- Job: the curved backing for the rubber blade that wipes the floor behind a scrubbing robot. It also closes the rear of the suction channel.
- Datum: the centre of the blade's arc, at floor level.
- Blade: 4 mm rubber, 47 mm high, lies against the wall's outer face at 640 mm radius, over 84°.
- Blade pegs: four M5 shoulder screws, 32 mm above the floor, at 13° and 39° each side of the middle. Each thread is 5 mm long.
- Clamp bands: two 1.5 mm steel strips behind the blade, from 14 to 46 mm above the floor. They hook on the pegs by keyholes, and a latch draws them together.
- Cover plate over the channel: underside 48 mm above the floor, its rear edge at the same 640 mm radius.
- The blade needs 15 to 20 mm of free rubber below the wall.
- Always wet, with detergent and grit; hands reach it when the blade is changed.
- 300 a year.

Coating would soon be scraped off here, so the wall is bare 304. It is a plain strip: laser-cut flat, rolled to its radius, tapped, and welded under the cover plate.

- It is 30 mm high, from 18 to 48 mm above the floor. That leaves 18 mm of the blade below it. But the blade trails to the rear, against the clamp bands, and these reach 4 mm lower than the wall: only 14 mm is free to bend, 1 mm too little. The bands' lower edge must go up from 14 to 18 mm above the floor before they are made; the wall can stay as it is.
- At 5 mm thick it gives each M5 peg its full thread, so no nuts stand in the suction channel.
- The strip is about 935 mm long. The outer pegs sit 3° from its ends, 34 mm along the arc, and hold the blade's tips down; the four are spaced 290 mm apart.
- The cut rims are broken by 0.3 mm with an abrasive brush, for the hands that change the blade.

The part in CadQuery (millimetres):

```python
"""Rear wall."""

import cadquery as cq

EDGE_BREAK = 0.3  # brushed on to the rims of long sheet pieces that a hand meets; the small ones are tumbled
REAR_ARC = (350, 640, 84)
BEAM_Z = (18, 48)
BEAM_WALL = 5
REAR_SCREWS = (-39, -13, 13, 39)
BLADE_SCREW_Z = 32
SCREW_HOLE = 5

radius = REAR_ARC[1] - BEAM_WALL
low, high = BEAM_Z

strip = (
    cq.Workplane("XZ")
    .moveTo(radius + BEAM_WALL / 2, (low + high) / 2)
    .rect(BEAM_WALL, high - low)
    .revolve(REAR_ARC[2], (0, 0, 0), (0, 1, 0))
    .rotate((0, 0, 0), (0, 0, 1), -REAR_ARC[2] / 2)
    .edges("%CIRCLE or |Z")
    .chamfer(EDGE_BREAK)
)

hole = (
    cq.Workplane("YZ", origin=(radius - 1, 0, BLADE_SCREW_Z))
    .circle(SCREW_HOLE / 2)
    .extrude(BEAM_WALL + 1.5)
)
for angle in REAR_SCREWS:
    strip = strip.cut(hole.rotate((0, 0, 0), (0, 0, 1), angle))

result = strip
```
